Between the two cutting stations of a pasta machine the top is open, and this part closes it. It also leads the dough sheet down into the cutters on either side. Coordinates are y rearward and z above the table, in mm.

It spans two side plates, 1.2 thick, with inner faces 180 apart. Each has slots of 4.2 × 1.5 at (-29.5,132.5), lying at 123° to the y axis, and at (-54,132.5), lying at 57°. The cutters below are 17 across, with axes at (-27.5,119.5) and (-55,119.5). A tube of 8 runs across at (-41,128). Stay below the plates' top edge at 140.5.

The second plate is lowered over all the cross strips at once. The next strips' tabs reach 3.6 past its inner face, and these must enter first. A hand may rest on the part with 20 N at mid-span. It touches dough and is brushed clean. We build 50,000 a year.

A flat strip would be simplest, but 17.5 mm of 0.6 mm steel, 180 mm long, would sag nearly 40 mm under 20 N. With a 10 mm leg folded down along each side it bends by about 0.1 mm. The same legs slope at 57° and lead the sheet to the cutters, ending about 1.5 mm above them.

The material is polished 430 stainless strip, which is fit for dough and needs no plating after cutting. A progressive die blanks and folds it. The inside bend radius is 0.8 mm, more than the thickness.

The strip is 179.5 mm long, so the plates do not pinch it. Each leg has a tab at both ends, 3.9 mm wide, which sits in its slot without any screw. The tabs reach 4.6 mm past the plates' inner faces, 1 mm more than the next ones, and their points find the slots as the plate comes down.

The part in FreeCAD (millimetres):

```python
"""Cutter guard.

X and Y here are the machine's y (rearward) and z (above the table); Z runs across the machine, from midway between the plates.
"""

from math import cos, radians, sin

import FreeCAD as App
import Part
from FreeCAD import Vector


def toward(start, length, heading):
    return start[0] + length * cos(radians(heading)), start[1] + length * sin(radians(heading))


WIDTH = 180
FLOAT = 0.25
STRIP_W, GUARD_Z = WIDTH - 2 * FLOAT, 138
TAB_POINT = 1.1
tab_width, tab_length, thickness, radius = 3.9, 4.6, 0.6, 0.8
corner = (-33, GUARD_Z)
legs = [(10, 123), (17.5, 180), (10, 237)]
tabs = [(0, 3.5), (2, 6.5)]


def corners(corner, legs):
    """The middle line of a folded strip."""
    length, heading = legs[0]
    points = [toward(corner, -length, heading)]
    for leg in legs:
        points.append(toward(points[-1], *leg))
    return points


def side(points, legs, distance):
    """The sharp-cornered line at a distance to the left of the middle line."""
    headings = [heading for _, heading in legs]
    return [
        toward(point, distance / cos(radians((after - before) / 2)), (before + after) / 2 + 90)
        for point, before, after in zip(points, headings[:1] + headings, headings + headings[-1:])
    ]


points = corners(corner, legs)

# Folded sheet, with the bends rounded inside and outside
inner, outer = side(points, legs, thickness / 2), side(points, legs, -thickness / 2)
outline = [Vector(x, y, -STRIP_W / 2) for x, y in inner + outer[::-1]]
part = Part.Face(Part.makePolygon(outline + outline[:1])).extrude(Vector(0, 0, STRIP_W))
for line, bend in ((inner, radius), (outer, radius + thickness)):
    for x, y in line[1:-1]:
        middle = Vector(x, y, 0)
        edge = min(part.Edges, key=lambda e: e.CenterOfMass.distanceToPoint(middle))
        part = part.makeFillet(bend, [edge])

# End tabs with pointed tips, each running the full width of the guard
tab_span = WIDTH + 2 * tab_length
tab = Part.makeBox(
    tab_width, thickness, tab_span, Vector(-tab_width / 2, -thickness / 2, -tab_span / 2)
)
tab = tab.makeChamfer(TAB_POINT, [e for e in tab.Edges if abs(e.Length - thickness) < 1e-6])
placed_tabs = []
for leg, along in tabs:
    heading = legs[leg][1]
    x, y = toward(points[leg], along, heading)
    placed_tabs.append(
        tab.rotated(Vector(0, 0, 0), Vector(0, 0, 1), heading).translated(Vector(x, y, 0))
    )

result = part.multiFuse(placed_tabs).removeSplitter()
Part.show(result)
```
